- Closes the hollow rear end of a pipe cutter's plastic knob, so that dirt stays out and the end is smooth in the palm.
- Datum: the knob's rear face, flat out to Ø29, with a round edge beyond.
- Opening: Ø27 for the first 2.6 mm, then narrowing by 1° a side. The knob's inner hub begins 8 mm down.
- Carries no torque, only a push from the hand; it must never fall out.
- Fitted once and not opened again.
- Oil, damp and knocks in a tool pouch.
- 10,000 a year.

This is a small cup in PA6-GF30, the usual stuff for a knob of this kind, injection-moulded.

A Ø28.4 flange, 0.8 mm thick, lies on the knob's flat face and stops just short of the round edge. The skirt is Ø26.8 and 2.6 mm long: it fills the parallel part of the opening, with 0.1 mm a side for glue. Glue suits a joint that is never opened, and needs no snap hooks in the mould.

The floor and the skirt are both about 1.4 mm, so the disc cools evenly and stays flat. The hollow has 2° of draft and a 0.6 mm radius in its corner. Chamfers of 0.4 mm lead the skirt in and break the outer rim.

CAD program (OpenSCAD, mm):

```openscad
// Knob cap.

$fn = 96;

CAP_D = 28.4;
CAP_T = 0.8;
CAP_SKIRT_D = 26.8;
CAP_SKIRT_L = 2.6;
CAP_WALL = 1.4;

CHAMFER = 0.4;
POCKET_FILLET = 0.6;
POCKET_DRAFT = 2;  // degrees, opens upwards

eps = 0.01;

module skirt() {
    // sinks into the disc by eps
    translate([0, 0, -eps])
        cylinder(d = CAP_SKIRT_D, h = CAP_SKIRT_L - CHAMFER + eps);
    translate([0, 0, CAP_SKIRT_L - CHAMFER])
        cylinder(d1 = CAP_SKIRT_D, d2 = CAP_SKIRT_D - 2 * CHAMFER, h = CHAMFER);
}

module disc() {
    translate([0, 0, -CAP_T])
        cylinder(d1 = CAP_D - 2 * CHAMFER, d2 = CAP_D, h = CHAMFER);
    translate([0, 0, -CAP_T + CHAMFER])
        cylinder(d = CAP_D, h = CAP_T - CHAMFER);
}

module pocket() {
    r = CAP_SKIRT_D / 2 - CAP_WALL;
    f = POCKET_FILLET;
    // centre of the fillet, tangent to the floor and the drafted wall
    cx = r + f * tan(POCKET_DRAFT) - f / cos(POCKET_DRAFT);
    steps = 16;

    translate([0, 0, CAP_WALL - CAP_T])
        rotate_extrude()
            polygon(concat(
                [[0, 0]],
                [for (i = [0 : steps])
                    let (a = -90 + i * (90 - POCKET_DRAFT) / steps)
                    [cx + f * cos(a), f + f * sin(a)]],
                [[r + CAP_SKIRT_L * tan(POCKET_DRAFT), CAP_SKIRT_L],
                 [0, CAP_SKIRT_L]]
            ));
}

module cap() {
    difference() {
        union() {
            disc();
            skirt();
        }
        pocket();
    }
}

cap();
```
